A toy robot carries its battery box on a 45 degree slope ahead of its walls. This part holds one side of the box, left or right. Datum: the knee, where the level and sloping centre lines meet; x back, y up, in mm.

- It stands between a wall and a cross member's end, 6.0 apart.
- The wall has a 3.0 hole at (4.5, -8.5); the cross member's end peg needs one at (4.5, 0).
- Deck beam: front face at x 13.5, underside at y -1.75, 3.0 hole at y 2.5. A motor housing lies below, at y -5.15.
- Box: underside 4.25 above the slope line, 3.0 holes at 6, 18, 30 and 42 down it.
- A cross axle, 4.2 with 1.5 arms, ties both sides 24 down the slope and mustn't turn.
- Pressing the box on: 20 N square to the slope, 24 from the knee.
- Free 3.0 holes every 6 for other pieces.
- 100,000 a year.

The box's push is the load that shapes this part: 20 N x 24 mm = 480 N mm at the knee. I make it an ABS beam, 8.5 high and 6 thick, with pockets 2 deep in both sides. Flanges of 1.1 and a 2 mm web then see about 9 MPa.

With pegs alone, the slit peg in the deck beam would have to hold the moment about the wall hole, with some 40 N across it. A toe 3.25 thick therefore reaches under the deck beam, 12 mm behind that hole, and takes about 35 N there. The housing below stops it the other way.

It is injection moulded and parted along its middle, so box pegs lie in the parting and holes run along the pull. The heel has a peg on both faces, so one shape fits left and right. Those two stand along the pull; a rib of 2.9 behind their 3.1 beads leaves an undercut small enough to spring out. The tie axle sits in a cross hole with crush pads.

The model, in FreeCAD:

```python
"""Angle beam."""

import math
import FreeCAD as App
import Part
from FreeCAD import Vector

PITCH = 6
BEAM_H = 8.5
STRIP_T = 2.5
COURSE = BEAM_H + STRIP_T
FLANGE = 1.1
POCKET = 2  # depth of the beams' side pockets
RING = 1.2  # wall round a hole
HOLE = 3
PEG_L = 2.3
PEG, PEG_SHANK, PEG_SLIT = 3.1, 2.8, 0.8  # the shank's play takes up the scatter of the pitch along a row
BEAD_W, BEAD_LAND, BEAD_BACK = 1.6, 0.3, 0.6  # its width, its length, and from its middle to the tip
PEG_NECK = 2.9  # over a rib behind each bead, on a peg that stands along the mould's pull and springs out of it
LEAD = 0.3
AXLE = 4.2
AXLE_ARM = 1.5
CROSS_PLAY, GRIP, GRIP_W, GRIP_L = 0.1, 4.1, 0.9, 0.6
BEARING = 4.45  # round hole in which an axle runs
CHAIN_R = 17.9  # from a wheel's axis to the links' pins
PAD_TOP, PAD_T, TREAD = 3.8, 1.3, 0.5
AXLE_Z = CHAIN_R + PAD_TOP + PAD_T + TREAD
RAIL_Z = AXLE_Z + 3 * COURSE
FRONT_DECK_X = (-30, -18)
SLOPE = 45
KNEE_X, KNEE_Z = -46.5, RAIL_Z - STRIP_T
NOSE_X = -7 * PITCH
HEEL = (NOSE_X - KNEE_X, RAIL_Z - COURSE - KNEE_Z)  # from the knee
SLOPE_HOLES = 7
TIE_AT = 4 * PITCH
CASE_TOP = 25.6
TOE_Z = AXLE_Z + CASE_TOP - 0.1

Z = Vector(0, 0, 1)


def polar(r, angle):
    return Vector(r * math.cos(math.radians(angle)), r * math.sin(math.radians(angle)), 0)


def disc(d, at, width=PITCH):
    """A cylinder along z, centred on the plane z = 0."""
    return Part.makeCylinder(d / 2, width, Vector(at.x, at.y, -width / 2))


def oblong(x0, x1, y0, y1, width=PITCH):
    """A box, centred on the plane z = 0."""
    return Part.makeBox(x1 - x0, y1 - y0, width, Vector(x0, y0, -width / 2))


def turned(*corners):
    """The solid of revolution about z of a profile of (radius, z)."""
    points = [Vector(r, 0, z) for r, z in corners]
    return Part.Face(Part.makePolygon(points + points[:1])).revolve(Vector(0, 0, 0), Z, 360)


def cross_hole(length):
    """The section of the kit's axle, with play, less two pads, along x, that bear on opposite tips of an axle."""
    arm = AXLE_ARM + CROSS_PLAY
    hole = oblong(-AXLE, AXLE, -arm / 2, arm / 2, length)
    hole = hole.fuse(oblong(-arm / 2, arm / 2, -AXLE, AXLE, length)).removeSplitter()
    hole = hole.common(disc(AXLE + CROSS_PLAY, Vector(0, 0, 0), length))
    pads = oblong(-(AXLE + 1) / 2, (AXLE + 1) / 2, -GRIP_W / 2, GRIP_W / 2, GRIP_L)
    return hole.cut(pads.cut(disc(GRIP, Vector(0, 0, 0))))


def split_peg(necked):
    """Along z; its prongs spring along x."""
    bead, root = PEG_L - BEAD_BACK, 0.05
    behind = [(1, 0), (PEG_NECK / 2, 0), (PEG_NECK / 2, bead - BEAD_LAND)] if necked else [(1, bead - 0.8)]
    beads = turned(*behind, (PEG / 2, bead - BEAD_LAND / 2), (PEG / 2, bead + BEAD_LAND / 2),
                   (PEG_SHANK / 2, PEG_L - 0.15), (1, PEG_L - 0.15))
    beads = beads.common(Part.makeBox(2 * PEG, BEAD_W, PEG_L, Vector(-PEG, -BEAD_W / 2, 0)))
    shank = turned((0, 0), (PEG_SHANK / 2, 0), (PEG_SHANK / 2, PEG_L - 0.15), (PEG_SHANK / 2 - LEAD, PEG_L), (0, PEG_L))

    r, top = PEG_SLIT / 2, root + PEG_L
    left, right = Vector(-r, -PEG, root + r), Vector(r, -PEG, root + r)
    arc = Part.Arc(left, Vector(0, -PEG, root), right).toShape()
    sides = Part.makePolygon([right, Vector(r, -PEG, top), Vector(-r, -PEG, top), left])
    slit = Part.Face(Part.Wire([arc] + sides.Edges)).extrude(Vector(0, 2 * PEG, 0))
    return shank.fuse(beads).removeSplitter().cut(slit)


def peg(at, way, necked=False):
    """Its slit runs along z, the way the mould opens."""
    spring = Vector(1, 0, 0) if way.z else Vector(-way.y, way.x, 0)
    shape = split_peg(necked)
    shape.Placement = App.Placement(at, App.Rotation(spring, way.cross(spring), way, "ZXY"))
    return shape


def on_slope(along, out=0.0):
    """A point beside the angle beam's sloping row of holes, from its knee."""
    return polar(along, 180 + SLOPE) + polar(out, 90 + SLOPE)


half, end, back = BEAM_H / 2, (SLOPE_HOLES + 0.5) * PITCH, FRONT_DECK_X[0] - PITCH / 2 - KNEE_X
nose, heel = HEEL


def side(z, inset=0.0):
    """The beam's side face at height z, drawn in by inset all round."""
    h, b, e = half - inset, back - inset, end - inset
    mitre = h * math.tan(math.radians(SLOPE / 2))
    points = [Vector(b, -h, 0), Vector(b, h, 0), Vector(-mitre, h, 0), on_slope(e, h), on_slope(e, -h), Vector(mitre, -h, 0)]
    points = [p + Vector(0, 0, z) for p in points]
    return Part.Face(Part.makePolygon(points + points[:1]))


tie = on_slope(TIE_AT)
holes = [Vector(nose, 0, 0), Vector(nose + PITCH, 0, 0)]
holes += [on_slope(k * PITCH) for k in range(1, SLOPE_HOLES + 1) if k * PITCH != TIE_AT]
rings = [disc(HOLE + 2 * RING, at, 2 * PITCH) for at in holes] + [disc(BEARING + 2 * RING, tie, 2 * PITCH)]

pegs = [peg(on_slope(k * PITCH, half), on_slope(0, 1)) for k in range(1, SLOPE_HOLES + 1, 2)]
pegs += [peg(on_slope(end), on_slope(1)), peg(Vector(nose, half, 0), Vector(0, 1, 0)),
         peg(Vector(back, RAIL_Z - KNEE_Z, 0), Vector(1, 0, 0))]

beam = side(-PITCH / 2).extrude(Vector(0, 0, PITCH))
for z in (-PITCH / 2, PITCH / 2 - POCKET):
    pocket = side(z, FLANGE).extrude(Vector(0, 0, POCKET))
    beam = beam.cut(pocket.cut(rings))
beam = beam.cut([disc(HOLE, at, 2 * PITCH) for at in holes])

axle_hole = cross_hole(2 * PITCH)
axle_hole.Placement = App.Placement(tie, App.Rotation(Z, SLOPE))
beam = beam.cut(axle_hole)

# The heel's pegs go into the wall, and a toe between the deck beam and the motor housing takes the box's moment off the rear peg
toe = oblong(back - FLANGE, back + PITCH, TOE_Z - KNEE_Z, RAIL_Z - half - KNEE_Z)
leg = oblong(nose - 1, nose + 1, heel, -half)
foot = disc(HOLE + 1.3, Vector(nose, heel, 0))
pegs += [peg(Vector(nose, heel, way * PITCH / 2), Vector(0, 0, way), necked=True) for way in (-1, 1)]

result = beam.multiFuse([toe, leg, foot] + pegs).removeSplitter()
Part.show(result)
```
